- A brake unit on a motorcycle needs a point to tie its wiring harness to; this part provides it.
- Datum: x from the joint between the unit's plate and valve body, y up from the underside, depth inward from the flat side face, in mm.
- One of the unit's M6 mounting screws enters the underside at x = 11, depth 12. It passes through this part and clamps it at 8 N m, about 6.7 kN.
- The side face has a tapped M3 hole at x = 11, y = 21, for a countersunk screw. At y = 18 the face runs on to x = −22; beyond that there is 10 mm of open depth.
- The harness runs past x = −28, y = 18, and pulls with up to 10 N.
- Free room: 5 mm outside the side face and 5 mm below the underside.
- Road spray and stone chips.
- 56,000 a year.

The mounting screw's 6.7 kN passes through the eye. Spread over a 12 mm ring with a 6.6 mm hole (79 mm²), that is 85 MPa: a plastic eye would creep and the screw would slacken. So the part is metal. Die-cast A380 gives leg, arm and eye in one shot, and paint keeps the spray off.

Leg and arm are 2.5 mm thick. The leg lies flat on the side face and takes the M3 screw in a countersink, so nothing stands proud. The eye turns under the unit at a right angle; a slide in the die forms its hole, and its inner face is cast with 0.6° of draft.

The eye must clamp flat. Left as cast, its draft would hold the inner face 0.06 to 0.19 mm off the underside across the ring, and the 6.7 kN would bear on one edge and bend the corner. So that face is cast with 0.3 mm of stock at its tip and 0.5 mm at the leg, and milled off flat at y = 0. This is done after painting, and the eye's whole outer face is masked, so that both are bare: paint would creep there as plastic does. The hole is 6.6 mm because the M3 screw already fixes the part's place; 6.2 mm would leave the M6 screw only 0.1 mm a side.

A 7 mm wide arm reaches to x = −33. The harness is tied to it at x = −28, 30 mm from the leg, so 10 N gives 300 N mm / 7.3 mm³ = 41 MPa at its root. A plain arm that ended at x = −28 would stand only 6 mm clear of the unit, and the tie would slip off its end. So the arm runs on 5 mm past the harness, and a notch 5 mm wide and 1 mm deep in each edge at x = −28 holds a tie of up to 4.8 mm.

CAD program (OpenSCAD, mm):

```openscad
/* Bracket. One of the unit's mounting screws clamps its eye, so it is of metal. z rises from its outer face. */

$fn = 96;
eps = 0.01;

WIDTH = 110;
HALF = WIDTH / 2;
MOUNT_X = 11;
MOUNT_Z = 43;
BRACKET_T = 2.5;
BRACKET_W = 12;
BRACKET_EYE = 6;
BRACKET_SCREW = [MOUNT_X, 21];
BRACKET_ARM = [-33, 18, 7];
BRACKET_NOTCH = [-28, 5, 1];  // middle, width and depth of the notches that hold the harness's tie
FLOOR = HALF + BRACKET_T;

eye = FLOOR - MOUNT_Z;
r = BRACKET_W / 2;

// A solid of revolution about z through [diameter, z] points, closed along the axis.
module revolved(points) {
    rotate_extrude()
        polygon([
            [0, points[0][1]],
            for (p = points) [p[0] / 2, p[1]],
            [0, points[len(points) - 1][1]]
        ]);
}

function unit(v) = v / norm(v);

// The points of an arc of radius r that rounds corner p between its neighbours a and b.
function rounded(a, p, b, r) =
    let (
        u = unit(a - p),
        v = unit(b - p),
        half = acos(u * v) / 2,
        centre = p + unit(u + v) * r / sin(half),
        start = p + u * r / tan(half) - centre,
        from = atan2(start[1], start[0]),
        sweep = sign(cross(-u, v)) * (180 - 2 * half),
        n = ceil($fn * abs(sweep) / 360)
    )
    [for (i = [0 : n]) centre + r * [cos(from + sweep * i / n), sin(from + sweep * i / n)]];

// A polygon through [u, v] or [u, v, radius] corners.
module outline(corners) {
    n = len(corners);
    xy = [for (c = corners) [c[0], c[1]]];
    polygon([
        for (k = [0 : n - 1])
            each len(corners[k]) > 2
                ? rounded(xy[(k + n - 1) % n], xy[k], xy[(k + 1) % n], corners[k][2])
                : [xy[k]]
    ]);
}

module bracket_outline() {
    x0 = MOUNT_X - BRACKET_W / 2;
    x1 = MOUNT_X + BRACKET_W / 2;
    arm_x = BRACKET_ARM[0];
    arm_y = BRACKET_ARM[1];
    arm_w = BRACKET_ARM[2];
    top = BRACKET_SCREW[1] + BRACKET_W / 2;
    x = BRACKET_NOTCH[0];
    w = BRACKET_NOTCH[1];
    depth = BRACKET_NOTCH[2];
    notch = [
        [x + w / 2, arm_w / 2, 0.3],
        [x + w / 2, arm_w / 2 - depth, 0.3],
        [x - w / 2, arm_w / 2 - depth, 0.3],
        [x - w / 2, arm_w / 2, 0.3]
    ];
    outline([
        [x0 - 3, -BRACKET_T],
        [x1, -BRACKET_T],
        [x1, top, 5],
        [x0 - 3, top, 3],
        [x0 - 3, arm_y + arm_w / 2, 2],
        for (c = notch) [c[0], arm_y + c[1], c[2]],
        [arm_x, arm_y + arm_w / 2, 1.5],
        [arm_x, arm_y - arm_w / 2, 1.5],
        for (k = [3 : -1 : 0]) [notch[k][0], arm_y - notch[k][1], notch[k][2]],
        [x0 - 3, arm_y - arm_w / 2, 3]
    ]);
}

module eye_outline() {
    difference() {
        outline([
            [MOUNT_X - r, 0],  // down through the leg
            [MOUNT_X + r, 0],
            [MOUNT_X + r, BRACKET_T],
            [MOUNT_X + r - 0.3, eye + r, r - 0.5],
            [MOUNT_X - r + 0.3, eye + r, r - 0.5],
            [MOUNT_X - r, BRACKET_T]
        ]);
        translate([MOUNT_X, eye])
            circle(BRACKET_EYE / 2 + 0.3);
    }
}

module bracket() {
    difference() {
        union() {
            // leg, and an arm to tie the harness to
            linear_extrude(BRACKET_T)
                bracket_outline();
            // the eye: its inner face is milled flat after painting, its outer face masked
            rotate([90, 0, 0])
                linear_extrude(BRACKET_T)
                    eye_outline();
        }
        translate(BRACKET_SCREW)
            revolved([[6.8, -eps], [6.8, 0], [3.2, 1.8], [3.2, BRACKET_T + eps]]);
    }
}

bracket();
```
